At the end of each drone arm a sealed motor pod has to be held upright on a carbon tube of 38 mm outside and 36 mm inside; take the crossing of rotor axis and arm axis as datum, x outward and z up. The tube ends at x = -66. The pod slides in from the outer end and rests at z = -31 on four M3 screws on an 80 mm square; it is 112 mm across its ribs, hollow and open underneath within 95 mm, and has a 20 mm cable gland that points inward from x = -59 at z = 7.5. The rotor pulls up with 100 N and twists with 3.3 N m, rain must run out, every gram counts, and the yearly need is 360.

The pod comes in from outside, so the bracket is a tray with an open front: a floor, a back wall of 2.5 mm and two cheeks of 1.8 mm. The cheeks stand 119.4 mm apart, 3.7 mm clear of the ribs on each side. They slope down toward the front and have triangular windows, since the thrust's moment grows toward the arm.

It is milled from 6061 plate, from five sides. The floor is 5 mm thick at the screws and hollowed to 1.5 mm around them. A 95 mm opening lets air into the pod's base, and four 4 mm holes drain the rest.

A 43 mm sleeve, split and closed by two M3 screws, grips the tube over 50 mm. A 5 mm cross pin fixes the angle, so the rotor stays upright even if the clamp slips. The 36 mm way through the back wall lets the gland reach into the tube.

The model, in FreeCAD:

```python
"""Motor bracket."""

import math
import FreeCAD as App
import Part
from FreeCAD import Vector

CLEAR = {3: 3.4, 4: 4.5, 5: 5.5, 6: 6.6}  # ISO 273 medium
LEAD = 0.5  # lead-in of bores and spigots
BOND = 0.1  # glue line and clamp play, on the diameter
ROOT_FILLET = 3  # where a lug meets its sleeve
TUBE_D = 38
SLEEVE_D = 43
LUG_W, LUG_L, LUG_REACH = 16, 18, 7
CLAMP_SCREWS, CLAMP_SCREW_OUT = (4.5, 13.5), 3.5  # from the sleeve's mouth, and outside its skin
SLIT, SLIT_L, SLIT_SAW, SLIT_SAW_OUT = 1.5, 32, 32, 12  # long enough for two M3 to close the play
BRACKET_BACK, BRACKET_FRONT, BRACKET_MOUTH, BRACKET_W = -64, 44, -116, 123
BRACKET_Z, POD_Z, BRACKET_TOP = -36, -31, 27
BRACKET_WALL, CHEEK_T, BRACKET_CORNER = 2.5, 1.8, 32
BRACKET_OPENING, FRONT_STRIP = 95, 1.5  # the floor is open under the motor's base
BRACKET_WAY, BRACKET_RECESS, RECESS_RIM = 36, 3.5, 2  # room for the gland, and lightening under the floor
GUSSET = [(-30, BRACKET_TOP), (BRACKET_FRONT, -23)]
WINDOW = [(18, -20), (-40, -20), (-40, 19)]
TUBE_END_X, CROSS_PIN_X, CROSS_PIN = -66, -90, 5
DRAIN_HOLES = [(x, y) for x in (-26, 26) for y in (-49, 49)]
POD_SCREW = 40
POD_SCREWS = [(x, y) for x in (-POD_SCREW, POD_SCREW) for y in (-POD_SCREW, POD_SCREW)]

X, Y, Z = Vector(1, 0, 0), Vector(0, 1, 0), Vector(0, 0, 1)


def upright_edges(shape):
    return [e for e in shape.Edges if len(e.Vertexes) == 2 and e.BoundBox.ZLength > 1
            and e.BoundBox.XLength < 1e-3 and e.BoundBox.YLength < 1e-3]


def drilled(part, spots, direction, d, depth):
    for spot in spots:
        part = part.cut(Part.makeCylinder(d / 2, depth, spot, direction))
    return part


def rounded_plate(back, front, width, corner, z, height):
    """A plate with its two back corners rounded."""
    plate = Part.makeBox(front - back, width, height, Vector(back, -width / 2, z))
    return plate.makeFillet(corner, [e for e in upright_edges(plate) if abs(e.CenterOfMass.x - back) < 1e-3])


def slot(start, end, width, normal):
    """A slot's face, from centre to centre of its round ends."""
    along = (end - start).normalize()
    out = along * (width / 2)
    across = normal.cross(along) * (width / 2)
    edges = [
        Part.LineSegment(start + across, end + across),
        Part.Arc(end + across, end + out, end - across),
        Part.LineSegment(end - across, start - across),
        Part.Arc(start - across, start - out, start + across),
    ]
    return Part.Face(Part.Wire([e.toShape() for e in edges]))


def through_cheeks(points):
    """A prism across the whole bracket, from points in x and z."""
    corners = [Vector(x, -BRACKET_W, z) for x, z in points]
    return Part.Face(Part.makePolygon(corners + corners[:1])).extrude(Y * (2 * BRACKET_W))


def lug(start, end, width, reach, sleeve=SLEEVE_D, root=ROOT_FILLET):
    """A lug along a sleeve on x, standing out to z = reach."""
    r = sleeve / 2
    cy = width / 2 + root
    cz = -math.sqrt((r + root) ** 2 - cy ** 2)
    axis = Vector(start, 0, 0)
    tips, flanks, roots, skins = [], [], [], []
    for s in (-1, 1):
        centre = Vector(start, s * cy, cz)
        flank = Vector(start, s * width / 2, cz)
        skin = axis + (centre - axis) * (r / (r + root))
        middle = ((flank - centre) + (skin - centre)).normalize()
        tips.append(Vector(start, s * width / 2, reach))
        flanks.append(flank)
        roots.append(centre + middle * root)
        skins.append(skin)
    edges = [
        Part.LineSegment(tips[0], tips[1]),
        Part.LineSegment(tips[1], flanks[1]),
        Part.Arc(flanks[1], roots[1], skins[1]),
        Part.LineSegment(skins[1], axis),
        Part.LineSegment(axis, skins[0]),
        Part.Arc(skins[0], roots[0], flanks[0]),
        Part.LineSegment(flanks[0], tips[0]),
    ]
    return Part.Face(Part.Wire([e.toShape() for e in edges])).extrude(X * (end - start))


def slit_and_screws(part, mouth, slit_end, screws, width=LUG_W, sleeve=SLEEVE_D):
    """Saws a clamp lug open from the sleeve's mouth, and drills and taps it for M3."""
    saw_z = -sleeve / 2 - SLIT_SAW_OUT
    saw = slot(Vector(mouth, -SLIT / 2, saw_z), Vector(slit_end, -SLIT / 2, saw_z), SLIT_SAW, Y)
    part = part.cut(saw.extrude(Y * SLIT))
    screw_z = -sleeve / 2 - CLAMP_SCREW_OUT
    part = drilled(part, [Vector(x, -width / 2, screw_z) for x in screws], Y, CLEAR[3], width / 2)
    return drilled(part, [Vector(x, 0, screw_z) for x in screws], Y, 3, width / 2)


def bracket_recess():
    """Lightening under the floor, round its opening and the screws' pads"""
    room = rounded_plate(BRACKET_BACK + RECESS_RIM, POD_SCREW, BRACKET_W - 2 * RECESS_RIM,
                         BRACKET_CORNER - RECESS_RIM, BRACKET_Z, BRACKET_RECESS)
    inner = BRACKET_OPENING / 2 + RECESS_RIM
    room = room.cut(Part.makeCylinder(inner, BRACKET_RECESS, Vector(0, 0, BRACKET_Z)))
    for y in (-POD_SCREW, POD_SCREW):
        pads = slot(Vector(-POD_SCREW, -y, BRACKET_Z), Vector(POD_SCREW, y, BRACKET_Z), 8, Z)
        room = room.cut(pads.extrude(Z * BRACKET_RECESS))
    room = max(room.Solids, key=lambda s: s.Volume)
    # what a cutter of that radius can clear of the pocket's outline
    corners = [e for e in upright_edges(room)
               if abs(e.CenterOfMass.x - POD_SCREW) < 1e-3
               or abs(math.hypot(e.CenterOfMass.x, e.CenterOfMass.y) - inner) < 1e-3]
    return room.makeFillet(3.2, corners)


bracket = rounded_plate(BRACKET_BACK, BRACKET_FRONT, BRACKET_W, BRACKET_CORNER, BRACKET_Z, BRACKET_TOP - BRACKET_Z)
bracket = bracket.cut(rounded_plate(BRACKET_BACK + BRACKET_WALL, BRACKET_FRONT + BRACKET_WALL, BRACKET_W - 2 * CHEEK_T,
                                    BRACKET_CORNER - BRACKET_WALL, POD_Z, BRACKET_TOP - POD_Z))

bracket = bracket.cut(through_cheeks(GUSSET + [(BRACKET_FRONT, BRACKET_TOP)]))
window = through_cheeks(WINDOW)
window = window.makeFillet(3, [e for e in window.Edges if e.BoundBox.YLength > BRACKET_W])
bracket = bracket.cut(window)

# Sleeve that takes the arm tube, with its clamp lug
sleeve = Part.makeCylinder(SLEEVE_D / 2, BRACKET_BACK - BRACKET_MOUTH, Vector(BRACKET_MOUTH, 0, 0), X)
sleeve = sleeve.fuse(lug(BRACKET_MOUTH, BRACKET_MOUTH + LUG_L, LUG_W, -SLEEVE_D / 2 - LUG_REACH)).removeSplitter()
bracket = bracket.fuse(sleeve).removeSplitter()

mouth = Vector(BRACKET_MOUTH, 0, 0)
bore_d = TUBE_D + BOND
bracket = drilled(bracket, [mouth], X, bore_d, TUBE_END_X - BRACKET_MOUTH)
bracket = bracket.cut(Part.makeCone(bore_d / 2 + LEAD, bore_d / 2, LEAD, mouth, X))
bracket = slit_and_screws(bracket, BRACKET_MOUTH, BRACKET_MOUTH + SLIT_L, [BRACKET_MOUTH + x for x in CLAMP_SCREWS])
bracket = drilled(bracket, [Vector(CROSS_PIN_X, -SLEEVE_D / 2 - 1, 0)], Y, CROSS_PIN, SLEEVE_D + 2)
bracket = drilled(bracket, [Vector(BRACKET_BACK + BRACKET_WALL, 0, 0)], -X, BRACKET_WAY, 10)

bracket = bracket.cut(bracket_recess())

floor_t = POD_Z - BRACKET_Z
strip_x = BRACKET_FRONT - FRONT_STRIP
opening = Part.makeCylinder(BRACKET_OPENING / 2, floor_t, Vector(0, 0, BRACKET_Z))
opening = opening.cut(Part.makeBox(BRACKET_W, BRACKET_W, floor_t + 2, Vector(strip_x, -BRACKET_W / 2, BRACKET_Z - 1)))
opening = opening.makeFillet(12, [e for e in upright_edges(opening) if abs(e.CenterOfMass.x - strip_x) < 1e-3])
bracket = bracket.cut(opening)

for spots, d in ((POD_SCREWS, CLEAR[3]), (DRAIN_HOLES, 4)):
    bracket = drilled(bracket, [Vector(x, y, BRACKET_Z) for x, y in spots], Z, d, floor_t)

result = bracket.removeSplitter()
Part.show(result)
```
